This is the front half of a pocket corkscrew's grip. Origin at the tail, x toward the belly, y toward the head, z outward from the seam with the other half.

- The steel frame's face is at z = 2.75. It must not keep the seam from closing.
- The other half has two sockets, 2.4 mm across and 4 mm deep, at (−0.5, 92) and (−3.8, 69), reached through 4.9 mm holes in the frame.
- At (1, 9) a steel collar, 3.4 mm across with a 4.5 mm head, clamps the cover at z = 5.
- Knife and spring, each at most 3 mm thick, move in the mid-plane; the knife leaves by the back.
- The worm lies along the belly. Its sharp point, near (4.5, 15.5), needs shelter.

The hand pulls up to 190 N on the tail. Half the tool may be 6.5 mm thick. Hand washing; 200,000 a year, cheap.

A rounded, hollow shell in this number is an injection moulding. ABS is cheap, tough and welds well. Everything draws in one direction, with 1° of draft outside.

The crown rises to 6.3 mm, with its edge rounded to 1.2 mm for the palm. The inside is cored to a wall of about 1.5 mm. The belly is hollowed for the worm, and the tail hooks forward below its point.

The recess stands 0.15 mm clear of the frame. Only four small pips touch it, drawn 0.05 mm too long so that they crush and let the seam close. On the rim a ridge 0.5 mm wide and 0.35 mm high melts in ultrasonic welding. Two pegs, 2.2 mm at the tip, reach 2 mm into the other half's sockets to line the halves up.

A slot 2 mm deep gives knife and spring their room. The collar has a 3.6 mm hole and a 4.8 mm counterbore. The thicker ledge and tail may sink slightly.

CAD program (CadQuery, mm):

```python
"""Front cover."""

from math import atan2, copysign, cos, radians, tan
import cadquery as cq

KNIFE_AT = (1, 9)
KNIFE_HEAD = (4.5, 1.1)
PLAY = 0.1
LEAD_IN = 0.3
COLLAR_D = 3.4
TAIL = [(2.7, 51.5, 60), (2.1, 28.5, 50), (4.9, 16, 4), (8.4, 12, 4), (7.3, 2.5, 8.5), (-1.7, -0.7, 2.4), (-10.8, 25, 135), (-11, 85, 185)]
GRIP = [(-0.3, 117, 1.4), (3.4, 117, 0), (2, 107, 22), (7.6, 90, 35), (7.3, 69, 20), *TAIL]
CROWN = [(-2, 1.5, 5.1, 2), (20, -2, 5.8, 3.2), (45, -4, 6.1, 3.7), (72, -1.5, 6.3, 2.4), (97, -1, 5.9, 4.8), (120, 1.5, 4.8, 5)]  # thickness
CROWN_W, EDGE_R, SEAT_D, SEAT_Z = 22, 1.2, 4.8, 5
POCKET = [(2.3, 125, 0), (20, 125, 0), (20, 66.5, 0), (6.6, 66.5, 0), *TAIL]  # the frame's room lies one rim inside this
CORING = [(0.4, 114, 0.8), (0.8, 102, 20), (5, 88, 20), (4.8, 69, 20), (0, 52, 50), (-0.6, 29, 50), (2, 14.5, 1.5), (-3.7, 13.5, 1.5), (-8.3, 35, 120), (-8.3, 79, 170)]
RIM, WALL, INSIDE_R, RIVET_HOLE, DRAFT, SHUT_OFF = 1.4, 1.5, 0.5, COLLAR_D + 2 * PLAY, 1, 3
SLOT, SLOT_W = [(-2, 21), (-5, 54), (-14, 54), (-14, -3), (14, -3), (14, 21)], 4  # knife and spring move in it
BOSSES = [(-0.5, 92), (-3.8, 69)]
BOSS_ROOT = 4.8
PEG_D = 2.2
PEG_REACH = 2
RIDGE_W, RIDGE_H, RIDGE_FLANK = 0.5, 0.35, 30  # the energy director, which melts as the seam closes
SEAM = [(-3, 22), (9, 22), (9, 65), (0, 65), (4, 115), (-14, 115), (-14, 55), (-3, 55)]  # it runs on the rims within this
PIPS, PIP_D, PIP_FLANK, FLOAT, CRUSH = [(-0.8, 98), (-1, 79), (-4, 50), (-3.5, 27)], 0.6, 10, 0.15, 0.05  # only these touch the frame, and are crushed
SHEET = 1.2
GAP = 3.1
FRAME_HALF = GAP / 2 + SHEET


def rounded(corners, inset=0, z=0):
    """Wire at height z, inset from clockwise corners (x, y, radius)."""
    points = [cq.Vector(x, y, 0) for x, y, _ in corners]
    outline = cq.Workplane(origin=(0, 0, z))
    for i, (_, _, radius) in enumerate(corners):
        a = (points[i] - points[i - 1]).normalized()
        b = (points[(i + 1) % len(points)] - points[i]).normalized()
        turn = atan2(a.x * b.y - a.y * b.x, a.dot(b))  # positive in a hollow corner
        inward = cq.Vector(a.y + b.y, -a.x - b.x, 0)
        corner = points[i] + inward * (inset / (1 + a.dot(b)))
        r = max(radius + copysign(inset, turn), 0)
        reach = r * tan(abs(turn) / 2)
        start, end = corner - a * reach, corner + b * reach
        outline = outline.lineTo(start.x, start.y) if i else outline.moveTo(start.x, start.y)
        if r:
            mid = corner + (b - a).normalized() * (r / cos(turn / 2) - r)
            outline = outline.threePointArc((mid.x, mid.y), (end.x, end.y))
    return outline.close().val()


def drafted(corners, height, angle, inset=0):
    """Prism on z = 0 that narrows upwards by the draft angle."""
    top_inset = inset + height * tan(radians(angle))
    wires = [rounded(corners, inset), rounded(corners, top_inset, height)]
    return cq.Workplane(obj=cq.Solid.makeLoft(wires, True))


def crown_section(y, x, z, fall):
    return (
        cq.Workplane("XZ", origin=(0, y, 0))
        .moveTo(x - CROWN_W / 2, z - fall)
        .threePointArc((x, z), (x + CROWN_W / 2, z - fall))
        .lineTo(x + CROWN_W / 2, -fall)
        .lineTo(x - CROWN_W / 2, -fall)
        .close()
        .val()
    )


def studs(places, d, end, flank=DRAFT):
    """Drafted studs from inside the cover's wall down to z = end, where they are d across."""
    height = BOSS_ROOT - end
    return cq.Workplane().newObject(
        [
            cq.Solid.makeCone(d / 2, d / 2 + height * tan(radians(flank)), height, cq.Vector(*at, end), cq.Vector(0, 0, 1))
            for at in places
        ]
    )


crown = cq.Workplane(obj=cq.Solid.makeLoft([crown_section(*section) for section in CROWN]))

# cored to an even wall, inside a ledge that stands clear of the frame
room = (
    drafted(CORING, SEAT_Z, SHUT_OFF)
    .intersect(crown.translate((0, 0, -WALL)))
    .faces(">Z")
    .edges()
    .fillet(INSIDE_R)
)
pocket = drafted(POCKET, FRAME_HALF + FLOAT, SHUT_OFF, RIM).faces(">Z").edges().fillet(INSIDE_R)
slot = cq.Workplane().polyline(SLOT).close().extrude(SLOT_W / 2, taper=SHUT_OFF)
room = room.union(pocket).union(slot)

half = (
    drafted(GRIP, SEAT_Z + WALL, DRAFT)
    .intersect(crown)
    .faces(">Z")
    .edges()
    .fillet(EDGE_R)
    .cut(room)
    .union(studs(PIPS, PIP_D, FRAME_HALF - CRUSH, PIP_FLANK))
)
half = (
    half.copyWorkplane(cq.Workplane(origin=(0, 0, SEAT_Z + KNIFE_HEAD[1])))
    .pushPoints([KNIFE_AT])
    .cboreHole(RIVET_HOLE, SEAT_D, KNIFE_HEAD[1])
)

ridge = (
    drafted(POCKET, RIDGE_H, RIDGE_FLANK, (RIM - RIDGE_W) / 2)
    .cut(drafted(POCKET, RIDGE_H, -RIDGE_FLANK, (RIM + RIDGE_W) / 2))
    .intersect(cq.Workplane().polyline(SEAM).close().extrude(SHEET, both=True))
    .mirror("XY")
)

front = (
    half.union(ridge)
    .union(studs(BOSSES, PEG_D, -PEG_REACH))
    .edges("<Z")
    .chamfer(LEAD_IN)
)

result = front
```
